Please design the foot that holds a satellite antenna's mast on the outside of a spraying drone's canopy. The mast is a tube, 8 mm outside and 116 long, with a 45 g antenna on top; at full thrust with the spray tank empty that weighs about 1.7 N. It must stand upright, while the canopy wall leans inward by 1.5° toward its top.

Take the datum on the wall's outside, midway between its two 3.4 mm holes, which lie 8.5 mm to either side on a level line. The wall is 2.5 mm of plastic, and the holes can be reached from inside. A cable grommet 16 mm across sits 24 mm to one side of the datum, so stay clear of it. The mast should come out for transport damage without opening the canopy. Rain and wash water will run down the tube. 400 a year.

A plain block does this: 26 mm wide, 20 high and 18 deep, sawn from aluminium flat bar, then drilled and tapped in a jig. At 13 mm either side of the datum it stays 3 mm clear of the grommet.

The mast's bore is 8.1 mm and 17 deep, 9 mm out from the wall. It is drilled 1.5° off the block's back face, so the mast stands upright on the leaning wall. A 5 mm hole through the floor lets water out and leaves a ledge for the tube to stand on.

Two M3 holes, 9 mm deep, take screws from inside the canopy. At 8.5 mm from the middle each has about 3 mm of metal toward the bore and 3 mm toward the side. An M3 set screw through the front, which is 5 mm thick there, grips the mast and can be loosened from outside.

CAD program (build123d, mm):

```python
"""Mast foot, drawn lying on its back: the origin is the datum on the wall, y runs up the wall and z outward."""

import math
from build123d import *

DRAFT, LEAD_IN = 1.5, 0.5
FOOT = (18, 26, 20)
FOOT_SCREW_SIDE = 8.5
MAST_OFF = 9
MAST_D = 8
MAST_DRAIN = 5
UP = (Align.CENTER, Align.CENTER, Align.MIN)


def tan(degrees):
    return math.tan(math.radians(degrees))


def outline(points, plane=Plane.XY):
    """A face through corners (x, y) or (x, y, radius)."""
    if sum(a[0] * b[1] - b[0] * a[1] for a, b in zip(points, points[1:] + points[:1])) < 0:
        points = points[::-1]
    with BuildSketch(plane) as s:
        Polygon(*(p[:2] for p in points), align=None)
        for x, y, r in (p for p in points if len(p) == 3):
            fillet(s.vertices().sort_by_distance((x, y, 0))[0], r)
    return s.sketch


def section(outside, inside=None):
    """Half the section of a turned piece, from its (radius, z) lines."""
    inside = inside or [(0, outside[0][1]), (0, outside[-1][1])]
    return outline([*outside, *reversed(inside)], Plane.XZ)


def turned(outside, inside=None):
    with BuildPart() as p:
        revolve(section(outside, inside), Axis.Z)
    return p.part


def rod(start, way, d, length):
    return Solid.make_cylinder(d / 2, length, Plane(start, z_dir=way))


def facing(point, way, x=None):
    """A place whose z axis points along way."""
    return Plane(point, x_dir=x, z_dir=way).location


MAST_WAY = Vector(0, 1, tan(DRAFT)).normalized()
MAST_SEAT = Vector(0, 0, MAST_OFF) - MAST_WAY * (FOOT[2] / 2 - 3)

with BuildPart() as p:
    Box(FOOT[1], FOOT[2], FOOT[0], align=UP)
    bore, mouth = (MAST_D + 0.1) / 2, FOOT[2] - 3
    drilled = [(1, (1 - bore) * tan(31)), (bore, 0), (bore, mouth - LEAD_IN), (bore + 2 * LEAD_IN, mouth + LEAD_IN)]
    add(facing(MAST_SEAT, MAST_WAY) * turned(drilled), mode=Mode.SUBTRACT)
    add(rod(MAST_SEAT, -MAST_WAY, MAST_DRAIN, FOOT[2]), mode=Mode.SUBTRACT)
    add(rod((0, 0, MAST_OFF), (0, 0, 1), 3, FOOT[0]), mode=Mode.SUBTRACT)
    with Locations(*((s * FOOT_SCREW_SIDE, 0) for s in (1, -1))):
        Cylinder(3 / 2, 9, align=UP, mode=Mode.SUBTRACT)

result = p.part
```
